This rail forms the front left of an adjustable frame that carries 1U equipment in a 19 inch rack. Datum: x rearward from the face that shows at the front post, y outward from the wall's inner face, z up from the surface the equipment stands on.

- Post: M5 or M6 screws at y 9.55, z 5.95 and 37.7; opening edge at y 2; post 12 mm deep. Nothing beyond y 18.3.
- Chassis side at y −3; nothing may stand out toward it.
- A 39 mm high, 2.28 mm thick bar lies on the wall's outside. Its 6 mm slots, at z 10.5 and 30.5, take four M5 screws, heads 9.3 × 1.2 mm, 90°.
- A rear rail slides beneath: ledge top at z −1.52, lip top at z 40.9, lip edge at y 10.5.
- Cross members take M4 countersunk screws at y −33, heads 7.5 × 1.2 mm, at several depths.
- Length up to 410 mm; top below z 44.
- Load 98 N; 23.4 N m at the lap.
- Dry indoor use; 3,000 a year.

The rail must pass a tight post opening and then offer a ledge, a clamping wall and a guide. One folded sheet does all three: DC01 steel, 1.52 mm, turret punched, bent on a press brake and powder coated.

The section is a Z, with a 40 mm ledge inward and a 10.5 mm lip outward. The lip stiffens the wall and runs 0.4 mm above the rear rail's lip. It starts at x 19, behind the post. The ledge starts at x 4.5, after a 2 mm notch that keeps it clear of the ear's bend.

Twelve pairs of screw holes stand 30 mm apart, so the bar can be clamped at many depths. A thirteenth pair, 8 mm from the end, lets the rail be drawn out further with four screws still in the lap. The holes are 8 mm wide, so a countersink only 0.65 mm deep seats the undercut heads flush.

Eight countersunk holes, 45 mm apart in the ledge, take the cross members. The ear's 8 × 6.6 mm slots pass M5 and M6.

CAD program (CadQuery, mm):

```python
"""Front rail left."""

import cadquery as cq

T = 1.52  # 16 gauge
BEND_R = 1
BEND = BEND_R + T  # how far a square bend reaches from its outer faces
RELIEF = 2  # notch where a flange ends
CORNER_R = 3
WIDTH, HEIGHT = 482, 43.65  # of the frame over its ears, and of a 1U unit that stands on the front ledges
RACK_HOLES = 465.1
RACK_RISE = 31.75
RACK_SLOT = (8, 6.6)  # passes M5 and M6 after coating
INSIDE = 446  # the walls pass the posts' opening of 450 at the ears; lips and nuts stand behind the posts
EAR, EAR_H = (WIDTH - INSIDE) / 2, 42
EAR_FOOT, EAR_TOP = (HEIGHT - EAR_H) / 2, (HEIGHT + EAR_H) / 2
HEAD_D = 9.3
BRACE_HEAD_D = 7.5
RAIL_L = 398
LEDGE, LIP = 40, 10.5  # their free edges, inward and outward
FRONT_LEDGE_X = BEND + RELIEF  # starts clear of the ear's bend
FRONT_LIP_X = 19
FRONT_HOLE_X = 33
PITCH, COLUMNS = 30, 12
END_COLUMN_X = RAIL_L - 8  # one more pair in the front wall, which gives its lap four screws at the greatest depth
ROW_GAP, ROW_Z = 20, 20.5
LARGE_D = 16
FRONT_HOLE_D = 8
FRONT_BRACE_X = 73
BRACE_PITCH, BRACE_HOLES, BRACE_Y = 45, 8, 33
LEDGE_HOLE_D = 5.3

columns = [FRONT_HOLE_X + n * PITCH for n in range(COLUMNS)]
wall_holes = [(x, ROW_Z + side * ROW_GAP / 2) for x in (*columns, END_COLUMN_X) for side in (-1, 1)]
large_holes = [(FRONT_HOLE_X + (n + 0.5) * PITCH, ROW_Z) for n in range(0, COLUMNS, 2)]
ledge_holes = [(FRONT_BRACE_X + n * BRACE_PITCH, -BRACE_Y) for n in range(BRACE_HOLES)]

# Ear and wall
rail = (
    cq.Workplane("XY", origin=(0, 0, EAR_FOOT))
    .moveTo(0, EAR)
    .lineTo(0, BEND)
    .tangentArcPoint((BEND, 0), relative=False)
    .lineTo(RAIL_L, 0)
    .lineTo(RAIL_L, T)
    .lineTo(BEND, T)
    .tangentArcPoint((T, BEND), relative=False)
    .lineTo(T, EAR)
    .close()
    .extrude(EAR_H)
    .edges("|X and >Y")
    .fillet(CORNER_R)
)

# The notches before ledge and lip, with round ends
lip_z = EAR_TOP - BEND
ledge_notch = (
    cq.Workplane("XZ")
    .moveTo(FRONT_LEDGE_X - RELIEF, 0)
    .lineTo(FRONT_LEDGE_X - RELIEF, BEND_R)
    .threePointArc((FRONT_LEDGE_X - RELIEF / 2, BEND_R + RELIEF / 2), (FRONT_LEDGE_X, BEND_R))
    .lineTo(RAIL_L, BEND_R)
    .lineTo(RAIL_L, 0)
    .close()
    .extrude(-EAR)
)
lip_notch = (
    cq.Workplane("XZ")
    .moveTo(FRONT_LIP_X - RELIEF, EAR_TOP)
    .lineTo(FRONT_LIP_X - RELIEF, lip_z)
    .threePointArc((FRONT_LIP_X - RELIEF / 2, lip_z - RELIEF / 2), (FRONT_LIP_X, lip_z))
    .lineTo(RAIL_L, lip_z)
    .lineTo(RAIL_L, EAR_TOP)
    .close()
    .extrude(-EAR)
)

# The ledge is folded inward and the lip outward
ledge = (
    cq.Workplane("YZ", origin=(FRONT_LEDGE_X, 0, 0))
    .moveTo(-LEDGE, -T)
    .lineTo(-BEND_R, -T)
    .tangentArcPoint((T, BEND_R), relative=False)
    .lineTo(T, ROW_Z)
    .lineTo(0, ROW_Z)
    .lineTo(0, BEND_R)
    .tangentArcPoint((-BEND_R, 0), relative=False)
    .lineTo(-LEDGE, 0)
    .close()
    .extrude(RAIL_L - FRONT_LEDGE_X)
    .edges("|Z and <Y")
    .fillet(CORNER_R)
)
lip = (
    cq.Workplane("YZ", origin=(FRONT_LIP_X, 0, 0))
    .moveTo(0, ROW_Z)
    .lineTo(0, lip_z)
    .tangentArcPoint((BEND, EAR_TOP), relative=False)
    .lineTo(LIP, EAR_TOP)
    .lineTo(LIP, EAR_TOP - T)
    .lineTo(BEND, EAR_TOP - T)
    .tangentArcPoint((T, lip_z), relative=False)
    .lineTo(T, ROW_Z)
    .close()
    .extrude(RAIL_L - FRONT_LIP_X)
    .edges("|Z and >Y")
    .fillet(CORNER_R)
)

rack_slots = (
    cq.Workplane("YZ")
    .center((RACK_HOLES - INSIDE) / 2, HEIGHT / 2)
    .rarray(1, RACK_RISE, 1, 2)
    .slot2D(*RACK_SLOT)
    .extrude(T)
)

rail = rail.cut(ledge_notch).cut(lip_notch).union(ledge).union(lip).cut(rack_slots)

result = (
    rail.copyWorkplane(cq.Workplane("XY"))
    .pushPoints(ledge_holes)
    .cskHole(LEDGE_HOLE_D, BRACE_HEAD_D, 90)
    .copyWorkplane(cq.Workplane("XZ"))
    .pushPoints(large_holes)
    .hole(LARGE_D)
    .copyWorkplane(cq.Workplane("XZ"))
    .pushPoints(wall_holes)
    .cskHole(FRONT_HOLE_D, HEAD_D, 90)
)
```
